This cover closes the gear room of a micro servo and fixes the servo to its frame. x is measured from the case middle, away from the lead; z from the servo's underside; mm.

- Seam at z 15.8 on a case 22.8 x 12.2, whose lips stand 0.6 high, 20.6 x 10.0 outside; they run 15 along the middle of each side and 5 along the middle of each end, and leave the corners open.
- Frame face at z 18.4: opening 23.3 x 12.7, two 2 mm screws 27.8 apart.
- Wheels of 9.8 diameter at x -5.3 and 0.7, up to z 21.3. Output wheel of 9.63 at x -5.3, up to z 24.9. Pinion of 3.53 at x 0.7, up to z 25.5.
- Output bush at x -5.3: 6.0 diameter, z 26.4 to 28.0, 47 N sideways; 4.98 shaft; arm from z 29.8.
- Gear pin at x 0.7: 1.2 diameter, top at z 27.3, 32 N.
- Output nub, 1.1 wide, radius 4.8, top at z 26.1: stop it 100 degrees either side of -x at 0.216 N m.
- 1 mm tapping screws at x ±9.7, y ±4.4, tips at z 20.7, tapered over the last 0.5.
- 1,000,000 a year.

Bush and pin take their loads in the same piece that is screwed to the frame, so I mould cover, tower and tabs as one in ABS. The mould parts under the tabs.

The wheels nearly fill the width. The side walls are therefore scalloped to 10.3 mm round both axes, which leaves about 0.95 mm of wall. A 12 mm tower covers the output wheel and a small boss covers the pinion.

The bush is pressed up into a 5.91 mm seat. The hole above it is only 5.4 mm, so a pull on the shaft cannot draw it out. Two lugs hang 1.2 mm from the tower's ceiling, overlap the nub by 0.9 mm and meet its side flat.

The tabs are 2.5 mm thick and cored from below by four pockets 1.1 mm deep. The screw holes are relieved up to z 17.6, then narrow to 0.8 mm, so 2.6 mm of full thread bites.

CAD program (build123d, mm):

```python
"""Top cover."""

import math
from build123d import *

CASE_L, CASE_W, CASE_H = 22.8, 12.2, 28.5
WALL = 1.05
FLOOR = 1.1
CORNER_R = 0.6
EDGE_R = 0.3
INSIDE_R = 0.2
DRAFT = 0.5
UPPER_SEAM = 15.8
SHOULDER = 22.5
ROOF_Z = SHOULDER - WALL
CEILING_Z = 26.4
BOSS_CEILING_Z = 25.6
ROOM_L, ROOM_W = CASE_L - 2 * WALL, CASE_W - 2 * WALL
TOWER_D, TOWER_ROOM_D, TOWER_EDGE_R, BOSS_D, BOSS_ROOM_D = 12.0, 10.05, 0.6, 5.9, 3.95
SHAFT_HOLE_D, WHEEL_ROOM_D = 5.4, 10.3
LAP_PLAY = 0.05
LEAD_IN = 0.15
TAB_SPAN, TAB_Z, TAB_T, TAB_CORNER_R, TAB_EDGE_R = 32.2, 18.4, 2.5, 0.4, 0.2
MOUNT_PITCH, MOUNT_D, SLOT_W = 27.8, 2.1, 1.0
POCKET_L, POCKET_W, POCKET_DEPTH, POCKET_Y = 3.55, 2.9, 1.1, 3.55
SCREW_INSET, SCREW_HOLE_D, PILOT_D, PILOT_Z, PILOT_TOP = 1.7, 1.1, 0.8, 17.6, 21.4
SCREW_X, SCREW_Y = CASE_L / 2 - SCREW_INSET, CASE_W / 2 - SCREW_INSET
SCREW_SPOTS = [(sx * SCREW_X, sy * SCREW_Y) for sx in (-1, 1) for sy in (-1, 1)]
COLUMN_R = 1.55
SLIM_COLUMN_R = 1.15
COLUMN_BLEND_R = 0.25
STAGE_4 = (0.3, 9, 31, 3.53, 9.63)
OUTPUT_X = -5.3
PIN_X = OUTPUT_X + STAGE_4[0] * (STAGE_4[1] + STAGE_4[2]) / 2
PIN_D = 1.2
BREAK = 0.1
CRUSH = 0.09
BUSH_D = 6.0
BUSH_L = 1.6
STOP_ANGLE = 100
NUB_W = 1.1
STOP_H = 1.2
DOWN = (Align.CENTER, Align.CENTER, Align.MAX)


def polar(radius, angle):
    return radius * math.cos(angle), radius * math.sin(angle)


def outline(z, length=CASE_L, radius=CORNER_R, proud=0):
    with BuildSketch(Plane.XY.offset(z), mode=Mode.PRIVATE) as plan:
        RectangleRounded(length + 2 * proud, CASE_W + 2 * proud, radius)
    return plan.sketch


def room_between_columns(z, lead_end, motor_end):
    """The inside of a cover, with a screw column of the given radius in each corner at the lead's end and at the motor's."""
    with BuildSketch(Plane.XY.offset(z), mode=Mode.PRIVATE) as plan:
        Rectangle(ROOM_L, ROOM_W)
        for x, y in SCREW_SPOTS:
            radius = motor_end if x > 0 else lead_end
            with Locations((x + math.copysign(radius, x), y + math.copysign(radius, y))):
                RectangleRounded(4 * radius, 4 * radius, radius, mode=Mode.SUBTRACT)
        fillet([v for v in plan.vertices() if abs(v.X) > ROOM_L / 2 - 0.01 or abs(v.Y) > ROOM_W / 2 - 0.01], COLUMN_BLEND_R)
    return plan.sketch


def rounds(z, *circles):
    """Circles on the gear axes, each by its x and diameter."""
    with BuildSketch(Plane.XY.offset(z), mode=Mode.PRIVATE) as plan:
        for x, d in circles:
            with Locations(Location((x, 0, 0), 180 * (x > 0))):
                Circle(d / 2)
    return plan.sketch


def drafted(plan, height):
    """A plan raised (or sunk) along Z, narrowing by the mould's draft."""
    with BuildPart(mode=Mode.PRIVATE) as block:
        extrude(plan, height, dir=(0, 0, 1))
        sides = [f for f in block.faces() if abs(f.normal_at().Z) < 0.5]
        draft(sides, Plane.XY.offset(plan.vertices()[0].Z), math.copysign(DRAFT, height))
    return block.part


def blended(plan, height, radius=INSIDE_R):
    """A drafted block or room with a blend all round its far end."""
    with BuildPart(mode=Mode.PRIVATE) as block:
        add(drafted(plan, height))
        fillet(block.edges().group_by(Axis.Z)[-1], radius)
    return block.part


with BuildPart() as cover:
    add(drafted(outline(TAB_Z), SHOULDER - TAB_Z))
    fillet(cover.edges().group_by(Axis.Z)[-1], EDGE_R)
    add(drafted(outline(TAB_Z), UPPER_SEAM - TAB_Z))
    add(blended(outline(TAB_Z, TAB_SPAN, TAB_CORNER_R), TAB_T, TAB_EDGE_R))
    # Tower over the output gear, and the small boss over the gear pin.
    add(drafted(rounds(ROOF_Z, (OUTPUT_X, TOWER_D), (PIN_X, BOSS_D)), CASE_H - ROOF_Z))
    fillet(cover.edges().group_by(Axis.Z)[-1], TOWER_EDGE_R)
    add(blended(room_between_columns(UPPER_SEAM, SLIM_COLUMN_R, COLUMN_R), ROOF_Z - UPPER_SEAM), mode=Mode.SUBTRACT)
    # The walls are scalloped where the wheels pass
    for x in (OUTPUT_X, PIN_X):
        add(blended(rounds(UPPER_SEAM, (x, WHEEL_ROOM_D)), ROOF_Z - UPPER_SEAM), mode=Mode.SUBTRACT)
    # The tower's room runs down through the roof's blend, which would else be an undercut.
    tower_foot = ROOF_Z - 2 * INSIDE_R
    add(blended(rounds(tower_foot, (OUTPUT_X, TOWER_ROOM_D)), CEILING_Z - tower_foot), mode=Mode.SUBTRACT)
    add(blended(rounds(ROOF_Z, (PIN_X, BOSS_ROOM_D)), BOSS_CEILING_Z - ROOF_Z), mode=Mode.SUBTRACT)
    # Two stop lugs, one on each side of the last pinion; the nub's side meets them flat
    lug_end = math.radians(180 - STOP_ANGLE)
    with BuildSketch(Plane((OUTPUT_X, 0, CEILING_Z))):
        Circle((TOWER_D + TOWER_ROOM_D) / 4)
        Circle(BUSH_D / 2 + LEAD_IN, mode=Mode.SUBTRACT)
        with Locations((NUB_W / 2 / math.sin(lug_end), 0)):
            Polygon((0, 0), polar(CASE_L, -lug_end), (CASE_L, 0), polar(CASE_L, lug_end), align=None, mode=Mode.INTERSECT)
        Rectangle(CASE_L, BOSS_ROOM_D, mode=Mode.SUBTRACT)
    extrude(amount=-STOP_H)
    # Seats of the bush and the gear pin; neither can leave its seat once the case is shut.
    with Locations(Plane((OUTPUT_X, 0, CEILING_Z), z_dir=(0, 0, -1))):
        CounterBoreHole(SHAFT_HOLE_D / 2, (BUSH_D - CRUSH) / 2, BUSH_L, CASE_H - CEILING_Z)
        Cone(BUSH_D / 2 - BREAK, BUSH_D / 2 + BREAK, 2 * BREAK, align=DOWN, mode=Mode.SUBTRACT)
    with Locations(Plane((PIN_X, 0, BOSS_CEILING_Z), z_dir=(0, 0, -1))):
        CounterSinkHole(PIN_D / 2, PIN_D / 2 + LEAD_IN, CASE_H - FLOOR - BOSS_CEILING_Z, 90)
    # The screws' holes are relieved, so that 2.6 diameters of thread bite.
    with Locations([Plane((x, y, UPPER_SEAM), z_dir=(0, 0, -1)) for x, y in SCREW_SPOTS]):
        CounterBoreHole(PILOT_D / 2, SCREW_HOLE_D / 2, PILOT_Z - UPPER_SEAM, PILOT_TOP - UPPER_SEAM)
        Cone(SCREW_HOLE_D / 2 - BREAK, SCREW_HOLE_D / 2 + LEAD_IN, BREAK + LEAD_IN, align=DOWN, mode=Mode.SUBTRACT)
    # Slotted mounting holes, and the pockets that core the tabs from below.
    with BuildSketch(Plane.XY.offset(TAB_Z)):
        with GridLocations(MOUNT_PITCH, 0, 2, 1):
            Circle(MOUNT_D / 2)
        with GridLocations(TAB_SPAN, 0, 2, 1):
            Rectangle(TAB_SPAN - MOUNT_PITCH, SLOT_W)
    extrude(amount=TAB_T, mode=Mode.SUBTRACT)
    with BuildSketch(Plane.XY.offset(TAB_Z)):
        with GridLocations(CASE_L + POCKET_L + 2 * LAP_PLAY, 2 * POCKET_Y, 2, 2):
            RectangleRounded(POCKET_L, POCKET_W, EDGE_R)
    extrude(amount=POCKET_DEPTH, taper=DRAFT, mode=Mode.SUBTRACT)

result = cover.part
```
